Eight identical supports per robot, 160 a year, carry a plastic deck above an aluminium equipment tray. The clear height from tray to deck is 107 mm. An M8 screw comes up through the 6 mm tray into each, and another comes down from above. At four of them the deck has a 16 mm hole, through which a 14 mm metal post stands directly on the support and carries a 7 kg camera; the deck must still rest on the support's rim there. Two others stand 38 mm apart, and a lead with a 14 mm plug is drawn up between them and through the deck. Rough driving puts about 90 N sideways on each camera support.

The diameter is caught between two neighbours. It must be clearly more than the deck's 16 mm hole, and less than 24 mm so that the plug passes. At 22 mm the deck rests on a ring 2.5 mm wide inside the chamfer, and the plug has 1 mm on each side.

Each pillar is a plain round bar of 6061-T6, turned to 107 mm and the same at both ends, so it can't be fitted the wrong way up. One shape serves all eight places, which makes a useful batch of 160 a year.

Both ends are tapped M8, 20 mm deep. That is 2.5 times the diameter, as suits aluminium. The lower screw fills 14 mm of it.

Sideways, 90 N on 107 mm gives 9.6 N·m, or 9 MPa in the solid section. Strength is no concern; the thickness serves the deck's seat. The ends have 0.5 mm chamfers.

The part in CadQuery (millimetres):

```python
"""Pillar."""

import cadquery as cq

PITCH = {3: 0.5, 4: 0.7, 5: 0.8, 6: 1, 8: 1.25, 10: 1.5, 12: 1.75, 16: 2}
SHELL = 4
DECK_Z = 617
HULL_TOP = 500
TRAY_T = 6
PILLAR_D = 22
TRAY_Z = HULL_TOP + TRAY_T


def tapped_end(z, d, depth):
    """A tapped hole in the end of a shaft that stands at z."""
    core = (d - PITCH[d]) / 2
    return (
        cq.Workplane("XZ")
        .polyline([
            (0, z),
            (d / 2, z),
            (d / 2, z - depth),
            (core, z - depth),
            (core, z - depth - 3 * PITCH[d]),
            (0, z - depth - 3 * PITCH[d] - 0.6 * core),
        ])
        .close()
        .revolve(360, (0, 0, 0), (0, 1, 0))
    )


PILLAR_L = DECK_Z - SHELL - TRAY_Z

hole = tapped_end(PILLAR_L / 2, 8, 20)

pillar = (
    cq.Workplane("XY")
    .cylinder(PILLAR_L, PILLAR_D / 2)
    .edges("%CIRCLE")
    .chamfer(0.5)
    .cut(hole)
    .cut(hole.mirror("XY"))
)

result = pillar
```
